- The copper bends at the right end of an air conditioner's coil drip condensate. The fan motor sits right below them. This part keeps it dry and leads the water away.
- Datum: the chassis's mounting face, measured outward; wall face; underside. All mm.
- Bare copper reaches 35 from the mounting face. The motor is 66 across, centred 93 out and 118 up, and reaches 31.
- A ledge on the chassis already covers the first 24. Its top runs through (out/up) 150/104, 134/147, 103/193 and 60.5/164.
- Water may fall into a pan open from 150 to 183 out, below 98 up, or a gutter open from 27 to 59 out at 165 up. The pan is open to 39 and the gutter to 42.
- Fixing point: a boss at 114 out, 158 up, level with the mounting face, for a 3.5 screw.
- A screw well up to 12 across crosses the space at 100 out, 172 up.
- An electrical box starts at 47.
- Needed: 300,000 a year.

Water has two places to go, so the tray is a roof with its ridge over the motor. It follows the ledge closely, with a gap that grows to about 3 mm at the rear eave, and laps over it from 3 to 24 mm, so no drip finds the joint. The rear slope falls at about 32° and the front slopes are steeper. The eaves end 151 mm out, over the pan, and 56.5 mm out, over the gutter.

The roof runs to 38 mm, past the last copper. An end plate there stands 7.5 mm above the roof as a rim, so water can't run off towards the electrical box. The plate reaches 40.5 mm and clears the box by 6.5.

One screw holds the tray, at the bottom of a well that reaches back to the boss. A 13.2 mm hole in the end plate lets the other screw well pass.

HIPS is enough for cool water and no load. The end plate is 2.5 mm thick, and so is the roof where it meets the plate; draft thins the roof to 1.8 mm at its free edge. The well has a 1.8 mm wall and a 2 mm floor. The tool parts along the end plate and needs no slides.

The model, in FreeCAD:

```python
"""Drip tray. A roof over the fan motor, under the coil's bends; it runs off into the pan in front and the gutter behind

x runs outward from the middle of the air duct; the chassis's mounting face is at x = SEAT = 310.
The wall is y = 0 and the room lies toward -y, so 114 out is y = -114. z is up from the underside.
"""

import math
import FreeCAD as App
import Part
from FreeCAD import Vector

WALL = 2.5
DRAFT = 0.6
DUCT = 300  # half its width
END = DUCT + 3  # outer faces of the end walls
SEAT = END + 7  # tops of their bosses
TRAY_ROOF = [(-150.6, 103.5), (-134.3, 147.2), (-103, 193.6), (-56.5, 165)]  # laps over the right ledge
TRAY_X, TRAY_RIM, TRAY_SCREW = (SEAT + 3, SEAT + 38), 10, (-114, 158)
CLEAR = 3.9
BOX_SCREWS = [(-100, 172), (-106, 72), (-60, 72)]
BOX_WALL = 2
SLOPE = math.tan(math.radians(DRAFT))
OUTWARD = Vector(1, 0, 0)


def strip(x, points, thickness, radius, inset=0):
    """A wall on one side of a line with round corners."""
    points = [Vector(x, *p) for p in points]
    ways = [(b - a).normalize() for a, b in zip(points, points[1:])]
    normals = [Vector(0, -w.z, w.y) for w in ways]
    first = points[0] + ways[0] * inset
    last = points[-1] - ways[-1] * inset
    low, high = inset, thickness - inset
    corners = [
        (p - (m + n) * (radius / (1 + m.dot(n))), m, (m + n).normalize(), n)
        for p, m, n in zip(points[1:-1], normals, normals[1:])
    ]

    start = first + normals[0] * low
    at = start
    edges = []
    for centre, m, middle, n in corners:
        r = radius + low
        p, q = centre + m * r, centre + n * r
        edges += [Part.LineSegment(at, p), Part.Arc(p, centre + middle * r, q)]
        at = q
    for height in (low, high):
        p = last + normals[-1] * height
        edges.append(Part.LineSegment(at, p))
        at = p
    for centre, m, middle, n in reversed(corners):
        r = radius + high
        p, q = centre + n * r, centre + m * r
        edges += [Part.LineSegment(at, p), Part.Arc(p, centre + middle * r, q)]
        at = q
    p = first + normals[0] * high
    edges += [Part.LineSegment(at, p), Part.LineSegment(p, start)]
    return Part.Wire([e.toShape() for e in edges])


def cone(x, radius, length):
    """A drafted cone around the screw, wider towards the gable."""
    return Part.makeCone(radius, radius + reach * SLOPE, length, Vector(x, *TRAY_SCREW), OUTWARD)


inner, outer = TRAY_X
reach = outer - SEAT

rim = Part.Face(strip(outer, TRAY_ROOF, TRAY_RIM, 6)).extrude(OUTWARD * WALL)
web = [(-135, 149), (-103, 196), (-64, 171), (-70, 166), (-100, 148), (-135, 149)]
web = Part.Face(Part.makePolygon([Vector(outer, *p) for p in web])).extrude(OUTWARD * WALL)
gable = rim.fuse(web).cut(Part.makeCylinder(6.6, WALL, Vector(outer, *BOX_SCREWS[0]), OUTWARD))

roof = Part.makeLoft(
    [
        strip(outer, TRAY_ROOF, WALL, 6),
        strip(inner, TRAY_ROOF, WALL, 6, (outer - inner) * SLOPE),
    ],
    True,
    True,
)

tray = (
    gable.fuse(roof)
    .fuse(cone(SEAT, 5.6, reach + 1))  # a well that reaches the chassis
    .cut(cone(SEAT + BOX_WALL, 3.8, reach + 1))
    .cut(Part.makeCylinder(CLEAR / 2, BOX_WALL + 1, Vector(SEAT, *TRAY_SCREW), OUTWARD))
    .removeSplitter()
)

result = tray
Part.show(result)
```
